This part joins a robot joint's reducer to the next piece of the arm. 60 are needed a year.

Datum: the joint's axis and the mouth of the next piece's port, up being toward the reducer.
- The port's bore is 112 mm. It ends in a lip whose face lies at 5.5 mm. A V-shaped clamp band draws that lip and a matching one together: 128 mm across, 2.4 mm thick at the tip, with a 15° flank down to a 121 mm neck.
- Four slots in the port, 4.1 mm wide and running from 0.5 mm up to the lip's face, lie at 15, 105, 195 and 255°. They take the torque.
- The reducer's output ring starts at 13 mm. It is 110 mm across, with 12 M5 screws on a 100 mm circle that are put in from the port side.
- The rotor shaft's bearing, 52 x 7, sits in this part, open toward the reducer.
- A cable tube of 28 mm is pressed into the middle.
- Torque: 330 N m in use, 385 when the brake slips.

Port, reducer, bearing and cable tube all need one axis, so every seat is turned, in two chuckings, from 6061-T6.

A spigot of 111.9 mm enters the port for 5.5 mm. Above it stands the lip with its 15° flank and the 121 mm neck. At the other end a recess 110 mm wide and 2 mm deep centres the reducer's ring on a floor at 13 mm. The bearing's pocket is 7 mm deep in that floor, and 5 mm of metal is left round the 28 mm bore for the tube.

The 12 screw heads sink 6 mm into counterbores, which leaves 7 mm under each head. The counterbores come within 1.2 mm of the spigot's outside, so the torque has to enter between them. The four holes for 4 mm pins lie midway between two screws, 7 mm deep. At 385 N m a pin carries 385 / (4 x 0.056) = 1.7 kN if all share, or 137 MPa in shear. A plain steel dowel shears at about 240 MPa. The uneven spacing lets the joint go together one way only.

The model, in OpenSCAD:

```openscad
// Large output flange.

$fn = 96;

LAND = 11;
PLAY = 0.04;
PORT_PLAY = 0.1;
GEAR_SCREWS = 12;
BEARING_W = 7;
BEARING_RISE = 12;
FLANGE_T = 13;

spigot = 112;
gear_screw = 5;
spline_d = 110;
spline_pcd = 100;
shaft = 40;
tube = 28;

LIP_R = 64;
NECK_R = 60.5;
LIP_TIP = 2.4;
LIP_ANGLE = 15;
LIP_ROOT = LIP_TIP + (LIP_R - NECK_R) * tan(LIP_ANGLE);
KEY_PIN = [4, 10, 6];  // pins in an output flange carry its torque into slots of the port, one way round only: diameter, length, depth
KEY_Z = 2.9;
KEY_ANGLES = [15, 105, 195, 255];
REAMER_ROOM = 1;  // under a pin in a blind hole

screw_clearance = 5.5;
screw_head = 8.5;
seat_d = screw_head + 1;
seat_depth = gear_screw + 1;

spigot_r = spigot / 2 - PORT_PLAY / 2;
middle = LAND / 2;
pocket = (shaft + BEARING_RISE + PLAY) / 2;  // bearing seat
over = 0.6;

function rz(p) = [p[0], p[1]];
function toward(p, q, c) = p + (q - p) * c / norm(q - p);

// A closed outline in which [r, z, c] is a corner chamfered by c.
function chamfered(points) = let (n = len(points)) [
    for (k = [0 : n - 1])
        let (p = rz(points[k]))
        each len(points[k]) > 2
            ? [toward(p, rz(points[(k + n - 1) % n]), points[k][2]),
               toward(p, rz(points[(k + 1) % n]), points[k][2])]
            : [p]
];

// Its origin is the mouth of the port that it goes into.
profile = [
    [tube / 2, 0, 0.5],
    // the outside of what goes into a port
    [spigot_r, 0, 0.6],
    [spigot_r, middle],
    [LIP_R, middle],
    [LIP_R, middle + LIP_TIP],
    [NECK_R, middle + LIP_ROOT],
    [NECK_R, FLANGE_T + 2, 0.3],
    [spline_d / 2, FLANGE_T + 2, 0.4],
    [spline_d / 2, FLANGE_T],
    [pocket, FLANGE_T, 0.4],
    [pocket, FLANGE_T - BEARING_W],
    [pocket - 2, FLANGE_T - BEARING_W],
    [pocket - 2, FLANGE_T - BEARING_W - 1],
    [tube / 2, FLANGE_T - BEARING_W - 1, 0.3]
];

module screw_hole() {
    translate([0, 0, -over]) {
        cylinder(d = screw_clearance, h = FLANGE_T + 2 * over);
        cylinder(d = seat_d, h = seat_depth + over);
    }
}

// A blind hole with a drill point, along +z.
module key_hole() {
    r = KEY_PIN[0] / 2;
    depth = KEY_PIN[2] + REAMER_ROOM;
    rotate_extrude()
        polygon([[0, -over], [r, -over], [r, depth], [0, depth + 0.6 * r]]);
}

difference() {
    rotate_extrude($fn = 360)
        polygon(chamfered(profile));

    for (k = [0 : GEAR_SCREWS - 1])
        rotate([0, 0, 360 * k / GEAR_SCREWS])
            translate([spline_pcd / 2, 0, 0])
                screw_hole();

    for (a = KEY_ANGLES)
        rotate([0, 0, a])
            translate([spigot_r, 0, KEY_Z])
                rotate([0, -90, 0])
                    key_hole();
}
```
